- Carries the right-hand edges of 25 loose wafers, 300 x 0.775 mm and 1.26 N each, in a sealed shipping box.
- Datum: wafers' axis, y rearward, z up. Undersides at z 41 to 281, pitch 10. A robot lifts each wafer 4 mm and draws it out forward.
- Keep clear inside x 125. Slot bottoms at x 150.5 to 151.75.
- Touch wafers only within 3 mm of their edge.
- It slides in from the front. Floor: z 30.6 at y -80, rising 0.6 degrees rearward. Roof: z 304.4 there, falling 1 degree.
- Guides 6 high on floor and roof: outboard faces from x 150.3 at y -37 to x 151.35 at y 73. Side wall: from x 157.5 at y -37 to 156.5 at y 64, then slanting inward to 154.1 at y 67.5; a 1.5 mm radius joins it to floor and roof.
- Beads 0.5 high on floor and roof end at y -80.
- Washed at 60 °C. 60,000 a year.

The shelves draw sideways from the mould, so 0.6 degrees of draft costs only 0.27 mm a face over their depth. They are 2.5 mm thick at the root and end at x 126. Between one wafer's top and the next shelf about 6 mm stays free for the robot.

Each shelf carries its wafer on two rests, up to 3 mm wide, at y -74 and 57; they stand 0.73 and 0.64 mm above the shelf. Their tops fall away inward by the draft angle, so the wafer bears at its rim. Between the rests the shelf is cut back to x 144.

The 2.5 mm back wall thickens into wedges along its top and bottom edges, which fill the tapering guides, and three ribs reach to less than 0.1 mm from the side wall. At each front corner a slit frees an 18 mm finger that clicks behind the bead. The comb stands on the floor, with 0.4 mm free at the roof over most of its length. The back wall's two rear corners have a 2 mm bevel, seen from the side: square ones would run into the 1.5 mm radius along the side wall, by up to 0.6 mm at the floor and 0.3 mm at the roof, and stop the comb about 1 mm short, with its fingers still on the beads. Unfilled polycarbonate sheds no fibres.

The model, in CadQuery:

```python
"""Right shelf comb."""

from math import radians, sqrt, tan
import cadquery as cq

DATUM = -3  # feet of the port's pins; the box stands clear of this plane, on the pins alone
MID, FACE = DATUM + 166.5, -166  # middle and face of the door
WAFER_R = 150
SLOTS = 25
PITCH = 10
LEVELS = [DATUM + 44 + k * PITCH for k in range(SLOTS)]  # undersides of the wafers
PLAY, SNUG, DRAFT, FINE_DRAFT = 0.2, 0.04, 1, 0.6
WALL = 3.5
WELL_DEPTH = 21
NECK = FACE + WELL_DEPTH + WALL  # where the body leaves the frame
ROOF_Z, FLOOR_Z = 309, 26.5  # outside, at the neck
SIDE_X = 161
SIDE_FRONT = -37
SLOT_X = 151.3
COMB_T = 2.5
COMB_FRONT = -80
COMB_REAR = 67.5
GUIDE_H = 6
COMB_FINGER = (18, 4.8)
COMB_BEVEL = 2
SHELF_TIP, SHELF_T, REST_W, REST_H, RESTS = 126, 2.5, 3, 0.5, (-74, 57)
SHELF = [(SLOT_X + 1, COMB_FRONT + 0.5), (SHELF_TIP, COMB_FRONT + 1), (SHELF_TIP, -68), (144, -35), (144, 25), (SHELF_TIP, 63), (SLOT_X + 1, 64)]


def slope(angle):
    return tan(radians(angle))


def roof(y):
    return ROOF_Z - (y - NECK) * slope(DRAFT)


def floor(y):
    return FLOOR_Z + (y - NECK) * slope(FINE_DRAFT)


def box(x0, x1, y0, y1, z0, z1):
    return cq.Workplane("XY").box(x1 - x0, y1 - y0, z1 - z0, centered=False).translate((x0, y0, z0))


def prism(points, start, end, plane="XY"):
    """A list of points, extruded along the plane's normal."""
    return cq.Workplane(plane).workplane(offset=start).polyline(points).close().extrude(end - start)


def between(margin=0):
    """All that lies between the shell's bottom and top, less a margin."""
    return prism([(-200, floor(-200) + margin), (200, floor(200) + margin), (200, roof(200) - margin), (-200, roof(-200) - margin)], -250, 250, "YZ")


def make_right_comb():
    """25 shelves (SEMI M31)."""
    back, wall, thin = SLOT_X + COMB_T, SIDE_X - WALL - 0.1, (SLOT_X - SHELF_TIP) * slope(FINE_DRAFT)
    comb = box(SLOT_X, back, COMB_FRONT, COMB_REAR, 0, ROOF_Z)
    # wedges along the top and bottom edges fill the shell's guides
    wedges = prism([(SLOT_X, SIDE_FRONT), (back, SIDE_FRONT), (back, COMB_REAR), (SLOT_X + 0.1, COMB_REAR), (SLOT_X - 0.9, SIDE_FRONT + 1)], 0, ROOF_Z)
    comb = comb.union(wedges.cut(between(WALL + GUIDE_H)))
    comb = comb.intersect(between(WALL + SNUG))
    # the comb stands on the floor; at the roof only its finger's tip comes close
    comb = comb.cut(box(SLOT_X - 2, back, COMB_FRONT + 4, COMB_REAR, MID, ROOF_Z).cut(between(WALL + 2 * PLAY)))
    # bevelled rear corners clear the radius along the shell's side wall
    for z, way in ((floor(COMB_REAR) + WALL + SNUG, 1), (roof(COMB_REAR) - WALL - 2 * PLAY, -1)):
        bevel = [(COMB_REAR - COMB_BEVEL - 1, z - way), (COMB_REAR + 1, z + way * (COMB_BEVEL + 1)), (COMB_REAR + 1, z - way)]
        comb = comb.cut(prism(bevel, SLOT_X - 2, back + 1, "YZ"))
    # a slit frees a snap finger at each front corner
    long, high = COMB_FINGER
    for z in (floor(COMB_FRONT) + WALL + high, roof(COMB_FRONT) - WALL - high - 1.5):
        comb = comb.cut(box(SLOT_X - 2, back, COMB_FRONT, COMB_FRONT + long, z, z + 1.5))
    # each shelf touches its wafer only at the rim, on two raised rests
    blade = [(SLOT_X + 1, 0), (SHELF_TIP, -thin), (SHELF_TIP, thin - SHELF_T), (SLOT_X + 1, -SHELF_T)]
    shelf = prism(blade, -COMB_REAR, -COMB_FRONT, "XZ").translate((0, 0, -REST_H))
    root, tip = SLOT_X + 2, SHELF_TIP - 1
    half = REST_W / 2
    half_tip = half - (root - tip) * slope(FINE_DRAFT)
    rest = prism(blade, -REST_W, REST_W, "XZ").intersect(
        prism([(tip, -half_tip), (root, -half), (root, half), (tip, half_tip)], -PITCH, PITCH)
    )
    for y in RESTS:
        shelf = shelf.union(rest.translate((0, y, (SLOT_X + 1 - sqrt(WAFER_R**2 - y**2)) * slope(FINE_DRAFT))))
    shelf = shelf.intersect(prism(SHELF, -5, 5))
    for z in LEVELS:
        comb = comb.union(shelf.translate((0, 0, z)))
    # ribs that bear on the shell's wall
    for z in LEVELS[1::11]:
        comb = comb.union(prism([(back, SIDE_FRONT + 3), (wall, SIDE_FRONT + 3), (wall - 0.9, 61), (back, 61)], z + 3, z + 5))
    return comb


result = make_right_comb()
```
